Twelve leads, a bundle 34 mm across, rise through the middle of a robot's greased base joint. A fixed part must keep leads and grease apart while the joint turns ±170° around it.

Levels are from the face on which the joint's reducer is bolted, up positive.

- Held in the base: a 45 H7 bore from −22 to −1.15. Above it lies a recess, 58 across and 1.15 deep, with a 54 x 1.5 O-ring that seals against the reducer's face.
- The reducer's bore is 52 mm up to +12. Above that, turning parts have a 49 mm bore.
- A rotary shaft seal, 45 x 62 x 8, sits at +105.5 to +113.5 and turns with the joint at up to 148°/s.
- A rubber cable grip covers the opening at +114.
- Leads must not chafe at either end.
- No load but seal friction. 400 a year.

The seal and the base bore both ask for 45 mm outside, and the leads want all the room inside. A bore of 41 mm leaves 7 mm over the bundle and a 2 mm wall, which is enough for a part that carries only seal friction.

C45 turned from bar gives a steel track for the seal lip. Plastic tube would wear there and creep in its seat.

- **Seat:** 44.96 mm across and 20.85 mm long, bonded into the H7 bore. The compound also closes that path to grease.
- **Collar:** 51 mm across, from −1.15 to +3. It sets the height on the recess floor, stands inside the O-ring and clears the reducer's 52 mm bore.
- **Upper length:** 45 mm across, 2 mm clear of the turning bores, ending at +113. That is past the seal's lip and 1 mm short of the cable grip.
- **Ends:** 0.7 mm chamfers inside and out, for the leads. They don't suffice for the seal as it slides on: the end is 43.6 mm across, where a lip for a 45 mm shaft wants about 41.5 mm, and the 41 mm bore leaves no metal for that. The seal must go on over a thin tapered fitting sleeve, or its lip may fold or be cut.

CAD program (build123d, mm):

```python
"""Cable tube, upright along z. The reducer's face, from which the brief counts its levels, is z = 130."""

from dataclasses import dataclass
from build123d import *

def spot(side, level, a=0, b=0):
    return {"X": (level, a, b), "Y": (a, level, b), "Z": (a, b, level)}[side[-1]]


def polygon(*points):
    """Corners (a, b), or (a, b, radius) where they are rounded."""
    with BuildSketch() as sketch:
        with BuildLine():
            Polyline(*[p[:2] for p in points], close=True)
        make_face()
        for a, b, r in (p for p in points if len(p) > 2 and p[2]):
            fillet(sketch.vertices().sort_by_distance((a, b, 0))[0], r)
    return sketch.sketch


def spun(axis, profile, centre=(0, 0)):
    """A round body from its half section: points (radius, level) or (radius, level, corner radius)."""
    origin = spot(axis, 0, *centre)
    radial = Vector((0, 0, -1) if axis != "Z" else (0, 1, 0))
    section = Plane(origin, x_dir=radial, z_dir=radial.cross(Vector(spot(axis, 1)))).location * polygon(*profile).face()
    with BuildPart() as body:
        revolve(section, Axis(origin, spot(axis, 1)))
    return body.part


def machine(features):
    """Cuts the features from the part that is being built."""
    for feature in features:
        add(feature.cutters(), mode=Mode.SUBTRACT)


@dataclass
class Round:
    """A turned piece along z from start. Outside and inside are steps (diameter, level at which it ends, and the radius at the next shoulder's foot); edges are chamfered."""
    start: float
    outside: list
    inside: list = ()
    edge: float = 0.3

    @property
    def end(self):
        return self.outside[-1][1]

    def line(self, inner=False):
        """The outside or the inside as points (radius, level), from the first end face to the last."""
        steps, out, c = self.inside if inner else self.outside, -1 if inner else 1, self.edge
        points, z = [], self.start
        for k, (d, to, *foot) in enumerate(steps):
            r = d / 2
            before = k == 0 or out * (d - steps[k - 1][0]) > 2 * c
            after = k == len(steps) - 1 or out * (d - steps[k + 1][0]) > 2 * c
            points += [(r - out * c, z), (r, z + c)] if before and d else [(r, z)]
            points += [(r, to - c), (r - out * c, to)] if after and d else [(r, to, *foot)]
            z = to
        return points

    def solid(self):
        inner = self.line(True) if self.inside else [(0, self.start), (0, self.end)]
        return spun("Z", self.line() + inner[::-1])


ORING_ROOM = (4, 1.15)
SLIP = 0.04  # under the bore, on the shaft
DECK_BOSS_Z = 108
J1_OUTPUT_Z = 130
CABLE_TUBE_D = 45
TURRET_Z = 244
CABLE_TUBE = Round(DECK_BOSS_Z, [(CABLE_TUBE_D - SLIP, J1_OUTPUT_Z - ORING_ROOM[1]), (51, J1_OUTPUT_Z + 3), (CABLE_TUBE_D, TURRET_Z - 1)], [(41, TURRET_Z - 1)], 0.7)
blank = CABLE_TUBE
cuts = ()

with BuildPart() as piece:
    add(blank.solid())
    machine(cuts)

result = piece.part
```
